Needed: the lid of a tipping litter hopper on a street sweeper. Dusty air leaves upward through it to a panel filter, but leaves, paper and bottles must stay below. Datum: the filter's middle; x forward.

- Hopper walls, all stainless: side plates with outer faces at y = ±362.3, back sheet with its outer face at x = −236.5, front wall with its inner edge at x = 158.
- A foam seal presses on the lid from above. Its inner edge lies at x = ±128 and y = ±275, its outer edge at ±150 and ±297.
- When shut, the hopper is pulled up against two stops that touch the lid at its front corners, from y = 325 outward, with up to 1.4 kN each.
- Air: 0.25 m³/s, with little loss.
- Wet dust. 100 a year.

The lid has to be a strainer in the middle and a plain sealing face round it. I laser cut it flat from 1.52 mm sheet of 304 stainless, the same steel as the walls it is welded to, and it needs no bends.

The strainer is 34 slots of 108 by 16 mm, in two columns of 17. They stop bottles, cans and most leaves. Their open area is 0.057 m², so the air passes at 4.4 m/s, a dynamic pressure of about 12 Pa. The field ends at x = ±114 and y = ±232, inside the seal's inner edge, so the foam lies on unbroken sheet. Bars of 12 mm remain between the slots.

The outline, 394.5 by 724.6 mm, covers the side plates and the back sheet, and leaves their outer corners free for welding. Thin as it is, the lid can take the stops, because they press where the side plates stand right under it.

CAD program (CadQuery, mm):

```python
"""Hopper top. Slotted, as a guard under the filter.
Here x is counted from the robot's rear axle, so the filter's middle, the brief's datum, lies at x = -265; z = 0 is the lid's underside."""

import cadquery as cq

THIN = 1.52
SHEET = 2.28
REAR_POST_X = -440
FILTER_BAR_X = -90
DUCT_HALF = 360
HOPPER_FRONT = -107
HOPPER_BACK = -500
FILTER_X = (REAR_POST_X + FILTER_BAR_X) / 2

plate = (
    cq.Workplane("XY")
    .moveTo((HOPPER_BACK - THIN + HOPPER_FRONT) / 2, 0)
    .rect(HOPPER_FRONT - HOPPER_BACK + THIN, 2 * (DUCT_HALF + SHEET))
    .extrude(THIN)
    .edges("|Z")
    .fillet(1)
)

slots = (
    cq.Workplane("XY", origin=(FILTER_X, 0, 0))
    .rarray(120, 28, 2, 17)
    .slot2D(108, 16)
    .extrude(THIN)
)

result = plate.cut(slots)
```
